Each end of a wooden cabinet is a frame: two posts, a thin panel, and a rail along the panel's top and bottom. Design one rail that serves in both places.

1. The posts' facing sides are 334 mm apart. Each has a groove 6.2 wide and 18 deep along its length.
2. The panel is 6 mm thick and lies in the same plane as those grooves. It must be held along its edge and hidden there.
3. The lower rail starts 70 mm above the floor; the upper one ends 1302 mm higher, under the cabinet's top.
4. The joints help to keep the end square when the cabinet is pushed or carried.
5. The outer face is on show, in rooms at 35 to 65% humidity.
6. Quantity: 8,000 a year.

One piece can serve top and bottom if it is the same from end to end and is simply turned over. So this is a plain acacia rail, 334 between shoulders, 50 high and 20 thick, with a groove in one long edge.

The groove takes the panel and is 6.2 wide and 18 deep, like those in the posts, so one cutter size does for all. It leaves cheeks of about 7 mm on either side.

The tenons are 6 thick and 17.5 long, which leaves 0.5 at the bottom of the post's groove. The panel groove runs out through them, so 32 of their 50 mm of height remains. That still gives 2 × 32 × 17.5 = 1120 mm² of glue face at each end.

Tenons and groove are cut in one clamping, which keeps them in line. The outer edges are broken by 1 mm.

The part in CadQuery (millimetres):

```python
"""End rail, drawn as the lower one: z = 0 is its underside, 70 above the floor, and y = 0 its outer face."""

import cadquery as cq

FIT, PLAY = 0.2, 0.5  # room in a glued groove; room at the end of a tenon or the edge of a panel
EASE = 1
TONGUE_T, GROOVE_D = 6, 18  # one tongue and groove for doors, ends and top
GROOVE_W, TONGUE_L = TONGUE_T + FIT, GROOVE_D - PLAY
DEPTH = 432
OVERHANG = 26
POST_D = 36
END_RAIL_H = 50
CASE_D = DEPTH - OVERHANG
END_W = CASE_D - 2 * POST_D
DOOR_T = 20
CHEEK = (DOOR_T - TONGUE_T) / 2


def tenons(length, width, cheek):
    """Full-width tenons on both ends of a rail, so far behind its face."""
    return (
        cq.Workplane("XY", origin=(0, cheek, 0))
        .box(length + 2 * TONGUE_L, TONGUE_T, width, centered=(True, False, False))
    )


def groove(length, width, cheek):
    return (
        cq.Workplane("XY", origin=(0, cheek + TONGUE_T / 2, width - GROOVE_D))
        .box(length + 2 * TONGUE_L, GROOVE_W, GROOVE_D, centered=(True, True, False))
    )


rail = (
    cq.Workplane("XY")
    .box(END_W, DOOR_T, END_RAIL_H, centered=(True, False, False))
    .faces("<Y")
    .edges()
    .chamfer(EASE)
    .union(tenons(END_W, END_RAIL_H, CHEEK))
    .cut(groove(END_W, END_RAIL_H, CHEEK))
)

result = rail
```
